Four posts along the outer side of each substation module carry the roof. With two modules to a station, we need 480 a year.

- The foot stands on the flat top flange of a base rail; call that level zero. The underside of a roof beam, a 50 mm square tube, is at 2617 mm.
- Across the wall, the post has the space from 30 to 80 mm behind the wall's outside: wall panels fill the first 30 mm, and the rail's flange ends at 80 mm.
- Partitions lie flat against the middle posts.
- A 5 mm floor plate passes the corner posts 6 mm away.
- The worst load is 3 kN downward on a front post: 0.9 kN of snow, 1.5 kN from the overhead line's pull on a roof tower, and the rest from the weight of roof and tower.
- Rail and beam close both ends. The post stands in unheated, damp air at -45 to 40 °C, so it must not fill with water.

The space between wall panels and flange edge is 50 mm, so I take 50 x 50 tube. It stands wholly on the rail, matches the beam above, and offers flat faces to panels and partitions.

A 2 mm wall is ample. The section is about 370 mm², so 3 kN gives 8 MPa. Over 2617 mm the tube would buckle at about 42 kN (π² x 210,000 x 140,000 / 2617²).

S235 tube is sawn square to 2617 mm and welded at both ends. That needs no end plates, since rail and beam close it.

A closed tube still has to breathe while it is welded, and condensation gathers inside. One 8 mm hole, drilled through both walls 25 mm above the foot, serves for both. It lies above the floor plate and the weld, and no more than 21 mm of water can stand below it.

The model, in CadQuery:

```python
"""Outer post."""

import cadquery as cq

BASE_H = 160
TUBE, TUBE_WALL = 50, 2  # posts, beams and rafters, with corners of twice the wall
VENT_Z, VENT_D = 25, 8  # a post breathes and drains there
EAVE_BEAM_Z = 2827


def box_tube(length, height=TUBE, wall=TUBE_WALL):
    outer = cq.Workplane("XY").rect(TUBE, height).extrude(length).edges("|Z").fillet(2 * wall)
    bore = (
        cq.Workplane("XY")
        .rect(TUBE - 2 * wall, height - 2 * wall)
        .extrude(length)
        .edges("|Z")
        .fillet(wall)
    )
    return outer.cut(bore)


vent = cq.Workplane("YZ").center(0, VENT_Z).circle(VENT_D / 2).extrude(TUBE, both=True)

result = box_tube(EAVE_BEAM_Z - TUBE - BASE_H).cut(vent)
```
